A track pod slides onto its fixed-length axle as a finished unit, with two ball bearings already in its hub. Between their inner rings we need a spacer that carries the clamping force of the axle's end bolt, about 33 kN.

Datum: the inboard bearing's outer side face. That bearing is a 6208, 40 mm bore; its ring may be touched up to 52 mm diameter. The outboard one is a 6207, 35 mm bore, its ring face starts at 57 mm and may be touched up to 46 mm. The axle is 40 mm thick up to 54 mm, then steps down to 35. The hub's bore is 74 mm up to 51, then 66 mm.

Nobody can reach the spacer once the bearings are in, so it must not drop out of the axle's way. 120 a year.

The part is a tube 57 mm long, turned from S355 hollow bar, so little is bored away. Zinc plating keeps rust out of the bearings.

The bore is 41 mm, half a millimetre clear of the axle all round. The outside is 47 mm, and 46 mm at the outboard end, so that it touches only the 6207's inner ring. There the chamfered end bears on about 260 mm², and 33 kN makes 127 MPa, safe for S355.

A plain tube would fall to the bottom of the hub before the axle arrived, and block it. So near the outboard end there is a thin collar, 65 mm in diameter and 3 mm wide, that rests in the hub's 66 mm bore. It lets the sleeve drop by only 0.5 mm, no more than its play over the axle, so the axle still enters. The weak spot is that a sleeve clamped at its lowest turns with the collar rubbing in the hub, until it has worn clear.

CAD program (FreeCAD, mm):

```python
"""Pod sleeve."""

import FreeCAD as App
import Part
from FreeCAD import Vector

BEARINGS = {"6208": (40, 80, 18), "6008": (40, 68, 15), "6207": (35, 72, 17), "6204": (20, 47, 14), "6802": (15, 24, 5), "6816": (80, 100, 10)}  # ISO 15: bore, outside, width
POD_BEARING_X = (568, 643)
POD_HUB_BORE = 66


def stepped(start, *steps, edge=0.5, side=1):
    """A turned contour (diameter, z) from z = 0; each step is (diameter, the station where it ends), and may add a chamfer of its own. Outside corners are chamfered, and the smallest steps are ramps."""
    def corner(d, other, z, way, edge=edge):
        height = 4 * edge if other is None else side * (d - other)
        size = min(edge, height / 4)
        return [(d, z)] if height <= 0 else [(d, z + 2 * way)] if height < 0.5 else [(d - 2 * side * size, z), (d, z + size * way)]

    points, sizes = [], [None, *[d for d, *_ in steps], None]
    for k, (d, end, *own) in enumerate(steps):
        points += corner(d, sizes[k], (steps[k - 1][1] if k else start) - start, 1, *own) + corner(d, sizes[k + 2], end - start, -1, *own)[::-1]
    return points


def bored(start, *steps, edge=0.5):
    return stepped(start, *steps, edge=edge, side=-1)


def half_section(outside, inside):
    """The face that is revolved about z for a turned piece."""
    points = [Vector(d / 2, 0, z) for d, z in outside + inside[::-1]]
    return Part.Face(Part.makePolygon(points + points[:1]))


WIDE = BEARINGS["6208"]
SLEEVE_X = POD_BEARING_X[0] + WIDE[2]
SLEEVE_BORE, SLEEVE_COLLAR = 41, POD_HUB_BORE - 1  # the collar keeps the sleeve in line until the axle enters it
POD_SLEEVE = (stepped(SLEEVE_X, (47, POD_BEARING_X[1] - 5), (SLEEVE_COLLAR, POD_BEARING_X[1] - 2), (46, POD_BEARING_X[1]), edge=0.3), bored(SLEEVE_X, (SLEEVE_BORE, POD_BEARING_X[1]), edge=0.3))


def turned(*contours):
    return half_section(*contours).revolve(Vector(0, 0, 0), Vector(0, 0, 1), 360)


result = turned(*POD_SLEEVE)
Part.show(result)
```
